To find a robot joint's zero, a service probe presses a small sprung pin into a notch. The holder for this pin is needed at six joints, 2,400 a year. Heights are from the outer face of the gauge's plate.

- The plate is 5 mm thick with a 13 mm hole. Behind it the casting has an M12 thread. Two M6 socket screws hold the plate, 19 mm either side of the axis; their heads, 10 mm across and 6 mm high, stand on its outer face.
- The probe, and a cap between uses, screw onto an M20 × 1 thread. They need 9 mm of it, ending at 15 mm.
- Pin: 3.96 mm, travelling 4 mm inward. At rest a clip on it stops against the holder at -12 mm. A second clip, 7 mm across, sits at 11 mm.
- Spring: 6.5 mm outside, 10 mm long when fitted, under the second clip.
- An O-ring on the pin, 4.4 mm across before it goes in, between -3.4 and -2 mm at rest, must stay in its bore all the way.
- Coolant spray outside. It must unscrew with a spanner.

Pin, spring and both threads share one axis, so one turned part holds them all and keeps them in line. With 2,400 a year, free-cutting steel bar on an automatic lathe is the natural choice, plated with zinc against coolant.

The M12 shank ends at -12 mm, where the lower clip stops. A 4 mm reamed hole guides the pin for 12 mm, three times its diameter. The O-ring travels down to -7.4 mm and so never leaves this hole. It goes in from above with the pin, 4.4 mm across, and a sharp upper edge could cut it. So a smooth cone above the guide, 1 mm long, leads it in from 4.7 mm down to 4 mm.

Above 1 mm the hole widens to 8 mm. Its floor carries the spring, which then has its 10 mm under the clip, and the clip has room to move.

A 24 mm flange, 4 mm thick, seats on the plate. An open spanner couldn't reach flats on this flange: the heads of the plate's screws begin 2 mm from it and stand 2 mm higher. So two flats 17 mm apart are milled across the M20 thread, and 9 mm of their height stands above the heads. The thread keeps its 9 mm of length over nearly two thirds of its round, which is enough for a cap, and for a probe that only pushes a small spring. Short reliefs behind both threads let the tool run out, so that the flange and the cap seat fully.

The part in CadQuery (millimetres):

```python
"""Gauge cartridge."""

import cadquery as cq

GAUGE_PIN = 4

CARTRIDGE_END = -12
CARTRIDGE_BRIM = 4
CARTRIDGE_TOP = 15
CHAMBER = (8, 1)
RING_LEAD = (4.7, 1)  # the cone that leads the O-ring into the guide: its mouth and length
CARTRIDGE = [(0, CARTRIDGE_END), (4.8, CARTRIDGE_END), (6, CARTRIDGE_END + 1.2), (6, 0), (12, 0), (12, CARTRIDGE_BRIM), (10, CARTRIDGE_BRIM), (10, CARTRIDGE_TOP - 0.7), (9.3, CARTRIDGE_TOP), (0, CARTRIDGE_TOP)]
CARTRIDGE_RELIEFS, CARTRIDGE_FLATS = ((9.4, -3, 0), (18.4, CARTRIDGE_BRIM, CARTRIDGE_BRIM + 2)), 17

cartridge = cq.Workplane("XZ").polyline(CARTRIDGE).close().revolve(360, (0, 0), (0, 1))

for d, low, high in CARTRIDGE_RELIEFS:
    relief = cq.Workplane("XY", origin=(0, 0, low)).circle(22 / 2).circle(d / 2).extrude(high - low)
    cartridge = cartridge.cut(relief)

# the spanner's flats lie across the upper thread, above the heads of the plate's screws
flats = (
    cq.Workplane("XY", origin=(0, 0, CARTRIDGE_BRIM))
    .pushPoints([(0, side * (CARTRIDGE_FLATS / 2 + 5)) for side in (-1, 1)])
    .rect(30, 10)
    .extrude(CARTRIDGE_TOP - CARTRIDGE_BRIM)
)
chamber = cq.Workplane("XY", origin=(0, 0, CHAMBER[1])).circle(CHAMBER[0] / 2).extrude(CARTRIDGE_TOP)
guide = (
    cq.Workplane("XY", origin=(0, 0, CARTRIDGE_END))
    .circle(GAUGE_PIN / 2)
    .extrude(CHAMBER[1] - CARTRIDGE_END + 1)
)
ring_lead = (
    cq.Workplane("XZ")
    .polyline([(0, CHAMBER[1] - RING_LEAD[1]), (GAUGE_PIN / 2, CHAMBER[1] - RING_LEAD[1]), (RING_LEAD[0] / 2, CHAMBER[1]), (0, CHAMBER[1])])
    .close()
    .revolve(360, (0, 0), (0, 1))
)

result = cartridge.cut(flats).cut(chamber).cut(guide).cut(ring_lead)
```
